- Fills the lower end of a robot's tubular thigh, so that screws can clamp across the tube without crushing it.
- Tube: 9 mm bore, 1.5 mm wall. Datum: its lower end.
- Crossing from side to side: two M2 screws at 25.5 and 33.5 mm, and the tips of two 2 mm dowels at 21 and 38 mm. The tube locates the dowels.
- From the back: two M2 screws at 8.5 and 29.5 mm, 1 mm to the right of the axis as seen from the back. They end in this part, 4.5 mm deep.
- From the front: an M2.5 stud at 3 mm, which holds a spring's pull of 30 N.
- A cable enters the tube through a hole that starts 48.5 mm up.
- Part of it shows through a window in the tube.
- Shock at every landing, several a second; dry air.
- Yearly need: 2.

A plain bar does this job: 8.8 mm across, which leaves 0.1 mm all round for epoxy. It is turned from 6061-T6, the same family of metal as a light tube would be, and black anodising tidies the part that shows.

Length follows from the neighbours. The top dowel needs cover beyond 38 mm and the cable needs room from 48.5 mm, so the core is 43 mm long.

Seven cross holes do the rest. The four for clamping screws and dowels are 2.2 mm, loose enough that the tube and not the core sets their position. The two at the back are M2 threads, 6 mm deep, for screws that reach 4.5 mm. The M2.5 thread runs right through, near the lower end, with 1.75 mm of metal below it.

The back thread at 29.5 mm falls midway between two cross holes and keeps 1.9 mm from each. The screws themselves line the core up while the epoxy sets.

The model, in FreeCAD:

```python
"""Thigh core. Fills the tube where screws clamp across it; they line it up while the epoxy sets.

The origin is on the robot's hip axis, 136.5 mm above the tube's lower end; z points up the thigh and y to its back.
"""

import math
import FreeCAD as App
import Part
from FreeCAD import Vector

PITCH = {2: 0.4, 2.5: 0.45, 3: 0.5, 4: 0.7, 5: 0.8, 6: 1, 8: 1.25}
CLEAR = {2: 2.2, 2.5: 2.7, 3: 3.4, 4: 4.5, 5: 5.5, 6: 6.6, 8: 9}
LEAD_IN = 0.3
POINT = 140                                # carbide drills
BOND = 0.2                                 # room for epoxy, on the diameter
TUBE_BORE = 9
BLOCK_LOW = -32.5
BLOCK_SOCKET = 13
THIGH_TOP, THIGH_L = BLOCK_LOW + BLOCK_SOCKET, 117
THIGH_END = THIGH_TOP - THIGH_L
CARRIAGE_SCREWS = (-103, -111)
CARRIAGE_Z = sum(CARRIAGE_SCREWS) / 2
DOWEL_SPAN = 17
DOWELS = [CARRIAGE_Z + s * DOWEL_SPAN / 2 for s in (-1, 1)]
CORE_D, CORE_L = TUBE_BORE - BOND, 43
PIN_Z = -133.5
PIN_M = 2.5
CARRIER_SCREWS, CARRIER_THREAD = [(-1, -128), (-1, -107)], 6
X, Y = Vector(1, 0, 0), Vector(0, 1, 0)
OVER = 1                                   # cutters start and leave this far outside the bar


def hole(at, along, d, depth):
    return Part.makeCylinder(d / 2, depth + OVER, at - along * OVER, along)


def sink(at, along, d, angle=90):
    """A countersink, a lead-in or a drill's point, d across at its mouth."""
    return Part.makeCone(d / 2, 0, d / 2 / math.tan(math.radians(angle / 2)), at, along)


def drilled(at, along, d, depth):
    return [hole(at, along, d, depth), sink(at + along * depth, along, d, POINT)]


def core(m):
    """Tap drill of a metric thread."""
    return m - PITCH[m]


def tapped(at, along, m, depth):
    """A blind thread, drilled two pitches deeper."""
    return drilled(at, along, core(m), depth + 2 * PITCH[m]) + [hole(at, along, m, depth)]


core_bar = Part.makeCylinder(CORE_D / 2, CORE_L, Vector(0, 0, THIGH_END))
core_bar = core_bar.makeChamfer(LEAD_IN, [e for e in core_bar.Edges if isinstance(e.Curve, Part.Circle)])

cutters = []
for z in (*CARRIAGE_SCREWS, *DOWELS):
    cutters.append(hole(Vector(CORE_D / 2, 0, z), -X, CLEAR[2], CORE_D + OVER))
for x, z in CARRIER_SCREWS:
    cutters += tapped(Vector(x, CORE_D / 2, z), -Y, 2, CARRIER_THREAD)
cutters.append(hole(Vector(0, -CORE_D / 2, PIN_Z), Y, PIN_M, CORE_D + OVER))

for cutter in cutters:
    core_bar = core_bar.cut(cutter)

result = core_bar.removeSplitter()
Part.show(result)
```
